- Loose weight for balancing a rotating test table by hand, used for the finer corrections.
- Mass wanted: 0.5 to 0.7 kg.
- Fixed by an M6 stud, 20 long, either into the table's M6 threads or into the top of a larger weight of 70 diameter, which it must not overhang.
- Another weight may be screwed on top of it, so both ends are used.
- Turns at up to 800 deg/s about the table's axis, at a radius of up to 167.5: 500 from the table, and 300 from the yoke that carries it when their axes are in line.
- Must pass between the yoke's arms, whose inner faces stand 195 from the table's axis.
- Handled daily with bare hands, and stored loose in a drawer.
- Two per machine, 24 a year.

A plain steel cylinder of 50 by 40 weighs about 0.6 kg, in the middle of the range. It sits well inside the 70 mm weight below it, and it is low enough to keep the stack steady. In the table's outermost holes it reaches 192.5 from the axis and clears the yoke's arms by 2.5. A 70 mm weight there, under it or on top of it, would reach 202.5 and strike the arms as the table pitches over, and the one under it even as a level table turns, because the arms' tops then stand 10 above the table's face, so those holes take 50 mm weights only, and the machine's instructions must say so.

Each end has an M6 thread 12 deep, so half of a 20 mm stud goes in and the faces still meet before it bottoms. The two holes leave solid metal between them. An 8 mm countersink at each mouth helps the stud to start and keeps a raised thread edge off the table. At 800 deg/s and full radius the weight pulls outward with only about 20 N, so one central stud is enough.

C45 bar is turned and tapped in one short job. Zinc plating stands up to hands, and the edges are chamfered 0.5.

The model, in CadQuery:

```python
"""Small weight."""

import cadquery as cq

EDGE = 0.5  # lead-in and edge break
PITCH_OF = {3: 0.5, 4: 0.7, 5: 0.8, 6: 1, 8: 1.25, 10: 1.5, 12: 1.5, 16: 1.5, 20: 1.5}  # coarse up to M10, fine from M12
SMALL_WEIGHT = (50, 40)
STUD_DEPTH = 12

d, h = SMALL_WEIGHT
stud, mouth = 6, 8
core = round(stud - PITCH_OF[stud], 1)
drilled = STUD_DEPTH + 3 * PITCH_OF[stud]

# tapped hole with its countersunk mouth at z = 0, going down
hole = (
    cq.Workplane("XZ")
    .polyline([
        (0, 0),
        (mouth / 2, 0),
        (stud / 2, -(mouth - stud) / 2),
        (stud / 2, -STUD_DEPTH),
        (core / 2, -STUD_DEPTH),
        (core / 2, -drilled),
        (0, -drilled - 0.3 * core),
    ])
    .close()
    .revolve(360, (0, 0), (0, 1))
)

piece = (
    cq.Workplane("XY")
    .circle(d / 2)
    .extrude(h)
    .faces("<Z or >Z")
    .edges()
    .chamfer(EDGE)
    .cut(hole.translate((0, 0, h)))
    .cut(hole.rotate((0, 0, 0), (1, 0, 0), 180))
)

result = piece
```
